Sizes in mm: x from the module's left side, y back from its face, z up from its underside.
- Lower shell of a plug-in server power module; carries the main board and earths the case.
- Outside: x 0 to 98, rear at y 270. The front bracket takes the floor to y 31.0 and the left side to y 29.4; a fan fills the right side to y 29.3 at most.
- Board underside at z 5, on six standoffs with 4.2 shanks: (9.5, 87), (88.5, 66.5), (9.5, 152), (88.5, 214), (9.5, 263), (88.5, 263). M4 earth stud: (11, 44.5).
- Cover's M3 threads inside the sides, z 10.3: right y 37, 110, 180, 260; left y 74, 110, 180, 260.
- Bracket's M3 threads above the floor: (14, 35.5), (84, 35.5).
- Card edge leaves at x 16.2 to 81.8; the cover's rear wall ends at z 8.
- A bay lug, x 21 to 27, 3 high, reaches forward to y 258.
- Screw heads flush. 30,000 a year.

The base must hold a board, conduct to earth and slide in a bay, so I make it a plated steel channel: DC01, 1.0 thick, which takes clinched standoffs and the stud. At 30,000 a year a progressive die pays; nickel goes on after forming and covers the cut edges.

The sides are 15 high. That leaves 4.7 of metal above the screws' centres and keeps the board open to hands and tools. Their upper corners are rounded to 1.5.

Screw seats are coined 0.5 deep and 5.2 across, so thin countersunk heads end flush. The floor starts at y 31.2 and the sides at 29.7, just behind the bracket and the fan.

At the rear, a notch 7 wide and 14 long passes the lug with 0.5 on each side and 2 at its end. Two ears, 9.15 wide, turn up beside the card edge, 1 clear of it, and stop at z 7.7 under the cover's wall. Slits of 1 beside each ear let it bend without tearing the floor.

The part in FreeCAD (millimetres):

```python
"""Base."""

import FreeCAD as App
import Part
from FreeCAD import Vector

WIDTH = 98
LENGTH = 270
BASE_SHEET, BASE_R, BASE_H = 1, 0.5, 15
RELIEF = 1
SEAM_Y, SIDE_Y = 31.2, 29.7  # where the floor begins behind the bracket, and where the sides do
LIP_SCREWS = [(14, 35.5), (WIDTH - 14, 35.5)]  # through the floor into the bracket
SIDE_SCREW_Z = 10.3
RIGHT_SCREWS = (37, 110, 180, 260)
LEFT_SCREWS = (74, *RIGHT_SCREWS[1:])
M3_HEAD = 5.2
SEAT_DEPTH = 0.5
REAR_Z = 8
REAR_FOLD_X = 6
KEY_X, KEY_W, KEY_L = 24, 7, 14  # a notch in the floor passes the bay's lug; upside down, the lug stops the case before the card edge enters
BOARD_Z = 5
EDGE_W = 65.7
EDGE_X = ((WIDTH - EDGE_W) / 2, (WIDTH + EDGE_W) / 2)
BOARD_SCREWS = [(9.5, 87), (88.5, 66.5), (9.5, 152), (88.5, 214), (9.5, 263), (88.5, 263)]
EARTH_STUD = (11, 44.5)
M4 = 4
STANDOFF_D = 4.2


def block(x, y, z):
    """A box between two values on each axis."""
    return Part.makeBox(x[1] - x[0], y[1] - y[0], z[1] - z[0], Vector(x[0], y[0], z[0]))


def edge_at(shape, x, y, z):
    """The edge whose middle is nearest to a point."""
    return min(shape.Edges, key=lambda e: e.CenterOfMass.distanceToPoint(Vector(x, y, z)))


def countersink(body, points, direction):
    seat_r = M3_HEAD / 2 - SEAT_DEPTH
    for p in points:
        body = body.cut(Part.makeCone(M3_HEAD / 2, seat_r, SEAT_DEPTH, p, direction))
        body = body.cut(Part.makeCylinder(seat_r, BASE_SHEET - SEAT_DEPTH, p + direction * SEAT_DEPTH, direction))
    return body


def key_notch():
    return block((KEY_X - KEY_W / 2, KEY_X + KEY_W / 2), (LENGTH - KEY_L, LENGTH), (0, BOARD_Z))


corner = BASE_SHEET + BASE_R
ear, root = EDGE_X[0] - 1 - REAR_FOLD_X, LENGTH - corner - RELIEF
middle = (SIDE_Y + LENGTH) / 2

base = block((0, WIDTH), (SIDE_Y, LENGTH), (0, BASE_H)).cut(
    block((BASE_SHEET, WIDTH - BASE_SHEET), (SIDE_Y, LENGTH), (BASE_SHEET, BASE_H))
)
base = base.makeFillet(corner, [edge_at(base, x, middle, 0) for x in (0, WIDTH)])
base = base.makeFillet(BASE_R, [edge_at(base, x, middle, BASE_SHEET) for x in (BASE_SHEET, WIDTH - BASE_SHEET)])
base = base.makeFillet(
    1.5,
    [edge_at(base, x, y, BASE_H) for x in (BASE_SHEET / 2, WIDTH - BASE_SHEET / 2) for y in (SIDE_Y, LENGTH)],
)
base = base.cut(block((0, WIDTH), (0, SEAM_Y), (0, corner + 0.5))).cut(key_notch())

for x in (REAR_FOLD_X, WIDTH - REAR_FOLD_X - ear):  # ears close the rear beside the card edge
    fold = block((x, x + ear), (root, LENGTH), (0, REAR_Z - 0.3)).cut(
        block((x, x + ear), (root, LENGTH - BASE_SHEET), (BASE_SHEET, REAR_Z - 0.3))
    )
    fold = fold.makeFillet(corner, [edge_at(fold, x + ear / 2, LENGTH, 0)])
    fold = fold.makeFillet(BASE_R, [edge_at(fold, x + ear / 2, LENGTH - BASE_SHEET, BASE_SHEET)])
    base = base.cut(block((x - RELIEF, x + ear + RELIEF), (root, LENGTH), (0, BASE_SHEET))).fuse(fold)

base = countersink(base, [Vector(WIDTH, y, SIDE_SCREW_Z) for y in RIGHT_SCREWS], Vector(-1, 0, 0))
base = countersink(base, [Vector(0, y, SIDE_SCREW_Z) for y in LEFT_SCREWS], Vector(1, 0, 0))
base = countersink(base, [Vector(x, y, 0) for x, y in LIP_SCREWS], Vector(0, 0, 1))

for x, y in BOARD_SCREWS:
    base = base.cut(Part.makeCylinder(STANDOFF_D / 2, BASE_SHEET, Vector(x, y, 0)))
base = base.cut(Part.makeCylinder(M4 / 2, BASE_SHEET, Vector(*EARTH_STUD, 0)))

result = base.removeSplitter()
Part.show(result)
```
